Please design the base of a 25 kg household appliance on casters, 40,000 a year. Datum: the floor, at the unit's centre; y runs to the back.

Four 50 mm swivel casters, 3/8-16 studs, mount at x ±128, y ±116, with their seats 64 up. They sweep a 44 mm radius and should be mostly hidden. The cabinet's 3 mm walls stand 82 up, on an outline 392 wide and 277 deep, and must be located without screws. An inner frame is screwed down at x ±145, y -80 and 2, and has peg holes at x ±145, y -52. The unit is lifted by a carrying bar at y 2, and the base then hangs on the frame's screws. A compressor plate, 222 × 108, lies at height 82, centred on y -72; its bolt heads hang 8 below that, and fingers must not reach them. The plate is screwed on from below at x ±105, y -88 and -34, and has peg holes at x ±100, y -62. Warm air leaves downwards there. Two 2 kg cylinders, 76 across, stand at x ±99.5, y 58, undersides 122 up, with 28 mm elbows beneath. Between them a valve block, 90 × 90, lies at height 82, screwed down at x -40, y 68 and x 40, y 48. The mains cord enters through an M16 gland at x 30, y 117. Indoor use; it must be self-extinguishing.

This is a wide shell with many seats at different heights, so it is one injection moulding in ABS V0 with 3 mm walls, ribbed underneath.

Four lobes bring it to 400 × 342 mm and give the casters room to swivel. The skirt stops 31 above the floor, which covers the upper part of the wheels, and arches between the lobes let the warm air out.

The deck is at 82, with a rim up to 90. Short inner walls make a groove of it, so the panels drop in and need no screws. Under the compressor the deck sinks to a well with its floor at 64, which clears the bolt heads by 10. Fourteen 9 × 45 slots vent it, and two upright walls keep fingers from the bolts.

Pairs of ribs, 40 tall, carry each cylinder and leave height for its elbow. Bosses take the screws of the frame and the valve block, and pegs place the frame and the plate. The deck has holes for the plate's screws and the cord gland.

The part in FreeCAD (millimetres):

```python
"""Base."""

from math import asin, atan2, cos, degrees, radians, sin, tan
import FreeCAD as App
import Part
from FreeCAD import Vector

SIDES = (-1, 1)
SCREW = 4.2
PILOT = 0.8
PEG, CLEARANCE, SLOT = 4.5, 4.8, 7.2  # between base, frame and compressor plate: peg, hole, length of a slot
WALL, DRAFT, RIB_DRAFT, PLAY = 3, 1, 0.6, 0.3
FOOT_Y = 138
LEAN = 3.5
SIDE_X = 196.2
SIDE_R = 316
SKIRT_Z, NOTCH_Z, DECK, BASE_TOP = 31, 48, 82, 90
BASE_X, BASE_Y, WAIST_Y, LOBE_X, LOBE_SLOPE = 200.4, 171, 143, (69, 92, 160), 38
CASTER_X = 128
CASTER_Y = 116
CASTER_Z = 64
WELL, WELL_Y, GLAND_AT = (184, 106), -73, (30, 117)
BAR_Y = 2
FEET, FOOT_PEGS = ([(s * 145, y) for s in SIDES for y in row] for row in ((-80, BAR_Y), (-52,)))  # the rear screws stand under the carrying bar
BED_X = 99.5
BED_Y = 58
BED_Z = 122
BLOCK_HOLES = [(-40, 10), (40, -10)]
PUMP_Y = -72
PLATE_HOLES, PLATE_PEGS = ([(s * x, y) for s in SIDES for y in row] for x, row in ((105, (-16, 38)), (100, (10,))))


def slope_of(angle):
    return tan(radians(angle))


def half_depth(z):
    return FOOT_Y - (z - BASE_TOP) * slope_of(LEAN)


CASTERS = [(s * CASTER_X, t * CASTER_Y) for s in SIDES for t in SIDES]


def at(points, body):
    """Copies of a body at the points."""
    return [body.translated(Vector(x, y, 0)) for x, y in points]


def rod(d, z0, z1, draft):
    """A cylinder that narrows from z0 to z1."""
    height = abs(z1 - z0)
    end = d / 2 - height * slope_of(draft)
    return Part.makeCone(d / 2, end, height, Vector(0, 0, z0), Vector(0, 0, z1 - z0))


def smooth_block(arcs, z0, z1, grow=0, draft=0):
    """A block with a smooth outline that narrows from z0 to z1.

    The outline is symmetric both ways. Its first quarter is given as arcs (x, y, radius, first angle, last angle),
    with a negative radius where it is hollow; straight lines join them. It is offset by grow at z0.
    """
    arcs = [*arcs, *((-x, y, r, 180 - b, 180 - a) for x, y, r, a, b in arcs[::-1] if y)]
    arcs = [*arcs, *((-x, -y, r, a + 180, b + 180) for x, y, r, a, b in arcs)]
    levels = ((z0, grow), (z1, grow - abs(z1 - z0) * slope_of(draft)))

    def points_at(x, y, r, angle):
        """The points of an arc at z0 and z1."""
        normal = Vector(cos(radians(angle)), sin(radians(angle)), 0)
        return [Vector(x, y, z) + normal * (r + offset) for z, offset in levels]

    faces = []
    rims = ([], [])
    x, y, r, a, b = arcs[-1]
    last = points_at(x, y, r, b)
    for x, y, r, a, b in arcs:
        first, middle, end = (points_at(x, y, r, angle) for angle in (a, (a + b) / 2, b))
        if first[0].distanceToPoint(last[0]) > 1e-6:
            faces.append(Part.Face(Part.makePolygon([last[0], last[1], first[1], first[0], last[0]])))
            for rim, p, q in zip(rims, last, first):
                rim.append(Part.LineSegment(p, q).toShape())
        side = Part.LineSegment(*(first if b > a else end)).toShape()
        faces.append(side.revolve(Vector(x, y, 0), Vector(0, 0, 1), abs(b - a)))
        for rim, p, q, e in zip(rims, first, middle, end):
            rim.append(Part.Arc(p, q, e).toShape())
        last = end
    faces += [Part.Face(Part.Wire(rim)) for rim in rims]
    return Part.makeSolid(Part.Shell(faces))


def pad(width, height, radius, z0, z1, draft=0):
    """A block with round corners that narrows from z0 to z1."""
    if radius:
        return smooth_block([(width / 2 - radius, height / 2 - radius, radius, 0, 90)], z0, z1, 0, draft)
    x, y, depth = width / 2, height / 2, abs(z1 - z0)
    inset = depth * slope_of(draft)
    block = Part.makeWedge(-x, 0, -y, inset - y, inset - x, x, depth, y, y - inset, x - inset)
    block = block.rotated(Vector(0, 0, 0), Vector(1, 0, 0), 90 if z1 > z0 else -90)
    return block.translated(Vector(0, 0, z0))


def both_sides(*points):
    """A symmetric outline from its right half."""
    return [*points, *((-x, y) for x, y in points[::-1] if x)]


def clearance(x, y, z0, z1):
    """A hole for a peg or screw; on the right it is a slot, which takes up the scatter of two mouldings' shrinkage."""
    if x > 0:
        hole = smooth_block([((SLOT - CLEARANCE) / 2, 0, CLEARANCE / 2, -90, 90)], z0, z1)
    else:
        hole = Part.makeCylinder(CLEARANCE / 2, z1 - z0, Vector(0, 0, z0))
    return hole.translated(Vector(x, y, 0))


def flank(tip, x, y, radius):
    """The arcs of a bowed side through (tip, 0) and (x, y) and of the round corner there."""
    rise = tip - x
    bow = (y**2 + rise**2) / 2 / rise
    angle = degrees(asin((y - radius) / (bow - radius)))
    return [
        (tip - bow, 0, bow, -angle, angle),
        (tip - bow + (bow - radius) * cos(radians(angle)), y - radius, radius, angle, 90),
    ]


def footprint():
    """The cabinet's outline on the deck."""
    y = half_depth(DECK) + PLAY
    x = SIDE_X - y**2 / 2 / SIDE_R
    return flank(SIDE_X + PLAY, x, y, 14)


def base_form(inset):
    """The base's outer body, or with inset the room under it."""
    turn = degrees(atan2(BASE_Y - WAIST_Y, LOBE_X[1] - LOBE_X[0]))
    bend = 20 * slope_of(turn / 2)
    plan = [
        *flank(BASE_X, LOBE_X[2], BASE_Y, 24),
        (LOBE_X[1] + bend, BASE_Y - 20, 20, 90, 90 + turn),
        (LOBE_X[0] - bend, WAIST_Y + 20, -20, 90 + turn, 90),
    ]
    form = smooth_block(plan, SKIRT_Z, SKIRT_Z + BASE_TOP, -inset, 1.5)

    spread = 1.4 + (BASE_TOP - inset / cos(radians(LOBE_SLOPE))) / slope_of(LOBE_SLOPE)  # the top slopes away from the cabinet
    form = form.common(smooth_block(footprint(), 0, BASE_TOP - inset, spread, 90 - LOBE_SLOPE))
    form = form.cut(smooth_block(footprint(), DECK - inset + 20, DECK - inset, 0.6 * inset + 0.4, DRAFT))
    if inset:
        form = form.cut(pad(3 * BASE_X, 2 * FOOT_Y - 9, 0, BASE_TOP, DECK - inset, 3))
    well = pad(WELL[0] + 2 * inset, WELL[1] + 2 * inset, 8 + inset, DECK + 1, CASTER_Z - inset, 2)
    form = form.cut(well.translated(Vector(0, WELL_Y, 0)))
    return form.cut(at(CASTERS, rod(26 + 2 * inset, DECK + 1, CASTER_Z + WALL - inset, 2)))


def notches():
    """The arches in the skirt between the lobes."""
    front = [Vector(x, -2 * BASE_Y, z) for x, z in both_sides((125, 0), (64, NOTCH_Z))]
    side = [Vector(-2 * BASE_X, y, z) for y, z in both_sides((106, -1), (60, NOTCH_Z + 0.5))]
    arches = []
    for points, length in ((front, Vector(0, 4 * BASE_Y, 0)), (side, Vector(4 * BASE_X, 0, 0))):
        arch = Part.Face(Part.makePolygon([*points, points[0]])).extrude(length)
        arches.append(arch.makeFillet(8, [e for e in arch.Edges if e.Length > 2 * BASE_Y]))
    return arches


long_rib = pad(2 * BASE_X, 2.6, 0, DECK - 1, CASTER_Z + 2, DRAFT)
ribs = long_rib.translated(Vector(0, 22, 0)).fuse(
    [
        long_rib.translated(Vector(0, 90, 0)),
        *at([(s * 64, 63) for s in SIDES], pad(2.6, 162, 0, DECK - 1, CASTER_Z + 2, DRAFT)),
        # brace each caster's cup
        *at([(s * CASTER_X, 0) for s in SIDES], pad(2.6, 4 * CASTER_Y + 1, 0, DECK - 1, CASTER_Z + 2, DRAFT)),
        *at(
            [(s * (CASTER_X + 10), t * CASTER_Y) for s in SIDES for t in SIDES],
            pad(84, 2.6, 0, DECK - 1, CASTER_Z + 2, DRAFT),
        ),
    ]
)
ribs = ribs.common(base_form(WALL / 2))

base = base_form(0)
for hollow in (base_form(WALL), *notches()):
    base = base.cut(hollow)
base = base.fuse(ribs)

# inner walls of the panels' groove
base = base.fuse(
    at([(0, s * (half_depth(BASE_TOP) - WALL - 1.6)) for s in SIDES], pad(200, 2.6, 0, DECK, BASE_TOP, DRAFT))
)
for s in SIDES:
    for t in SIDES:
        base = base.fuse(
            pad(30, 2.6, 0, DECK, BASE_TOP, DRAFT)
            .rotated(Vector(0, 0, 0), Vector(0, 0, 1), 90 + s * t * 12.7)
            .translated(Vector(s * 182.2, t * 72, 0))
        )

# rests of the cylinders
base = base.fuse(
    at([(s * BED_X, BED_Y + t * 28) for s in SIDES for t in SIDES], pad(44, 3.2, 0, DECK, BED_Z, RIB_DRAFT))
)

# pegs that place the frame and the compressor plate
base = base.fuse(at([*FOOT_PEGS, *((x, PUMP_Y + y) for x, y in PLATE_PEGS)], rod(PEG, DECK, DECK + 3, 3)))

for x, y in PLATE_HOLES:  # the plate is screwed on from below
    base = base.cut(clearance(x, PUMP_Y + y, DECK - WALL, DECK))

# screw bosses
bosses = [*FEET, *((x, BED_Y + y) for x, y in BLOCK_HOLES)]
base = base.fuse(at(bosses, rod(9.6, DECK - 1, DECK - 15, DRAFT)))
base = base.cut(at(bosses, rod(PILOT * SCREW + 0.1, DECK, DECK - 15, 0.55)))

base = base.cut(at(CASTERS, Part.makeCylinder(10 / 2, DECK - CASTER_Z + 1, Vector(0, 0, CASTER_Z - 1))))

# room for the panels' gate marks
base = base.cut(at([(s * (SIDE_X - 1.4), 0) for s in SIDES], pad(3, 10, 0, DECK, DECK - 0.5)))
base = base.cut(at([(0, s * (half_depth(DECK) - 2)) for s in SIDES], pad(12, 3, 0, DECK, DECK - 0.5)))

base = base.cut(at([GLAND_AT], Part.makeCylinder(16.4 / 2, 5, Vector(0, 0, DECK - 5))))

# vents
base = base.cut(
    at(
        [(12.5 * i, WELL_Y + t * 49 / 2) for i in range(-3, 4) for t in SIDES],
        pad(9, 45, 3, CASTER_Z + 1, CASTER_Z - WALL - 1, DRAFT),
    )
)

# walls that keep fingers from the compressor's bolts
base = base.fuse(at([(s * 46, WELL_Y) for s in SIDES], pad(2.4, WELL[1] + 1.5, 0, CASTER_Z, DECK, DRAFT)))

result = base.removeSplitter()
Part.show(result)
```
